- An underwater drone is hauled out by its cable with 150 N. The cable's anchor passes through the plastic crown of the fairing. This part spreads the pull of the anchor's nut over the crown from inside.
- Datum: the anchor's axis, and the face of the 13 mm boss round its hole.
- Anchor: M9 x 0.75 thread. Nut: 12 mm across flats, 2 mm thick.
- Two rails run lengthwise, 17 mm either side of the axis and 43 mm long. Their faces lie 4.1 mm below the boss and slope down outward at 24 degrees.
- Below lies a tube of radius 33.3 mm, its axis 40.7 mm under the boss face. A cross rib stands 23 mm ahead of the anchor.
- Flooded with fresh or sea water.
- 2,000 a year.

A nut alone would load the crown right beside its hole, so the plate carries the pull out to the two rails. It is 44 mm long, to cover the rails and still clear the cross rib. The flat middle sits on the boss. Two wings, bent down by 24 degrees, lie flat on the sloping rails and keep clear of the tube below.

The thickness is 1.9 mm. Suppose the rails took everything: 75 N × 17 mm bends the section through the hole, whose modulus is 34.9 × 1.9²/6 = 21 mm³, with 61 MPa. 5052-H32 carries that easily, bends without cracking and resists sea water. It is anodised as well.

The blank is laser-cut and bent to an inside radius of 2 mm. The 9.1 mm hole ends only about 2.4 mm from the bends, which would pull it out of round, so it is drilled after bending.

CAD program (build123d, mm):

```python
"""Backing plate."""

import math
from build123d import *

SIDES = (-1, 1)  # port, starboard
ANCHOR_THREAD = 9
BACKING, BACKING_HALF, BACKING_WING, BACKING_ANGLE, BACKING_BEND = (44, 1.9), 7.8, 14, 24, 2  # the backing plate's length and thickness, and its section
BACKING_HOLE = ANCHOR_THREAD + 0.1


def polar(radius, angle):
    return radius * math.cos(math.radians(angle)), radius * math.sin(math.radians(angle))


# spreads the tether's pull from the anchor's nut over the crown
length, t = BACKING
corner, wing = Vector(BACKING_HALF, 0), Vector(*polar(BACKING_WING, -BACKING_ANGLE))
inner = corner - Vector(t * math.tan(math.radians(BACKING_ANGLE / 2)), t)
half = [corner, corner + wing, corner + wing + Vector(*polar(t, -BACKING_ANGLE - 90)), inner]
with BuildPart() as body:
    with BuildSketch(Plane.YZ) as section:
        Polygon(*((-p.X, p.Y) for p in half), *((p.X, p.Y) for p in half[::-1]), align=None)
        for at, radius in ((corner, BACKING_BEND + t), (inner, BACKING_BEND)):
            fillet([section.vertices().sort_by_distance((side * at.X, at.Y, 0))[0] for side in SIDES], radius)
    extrude(amount=length / 2, both=True)
    Hole(BACKING_HOLE / 2)

result = body.part
```
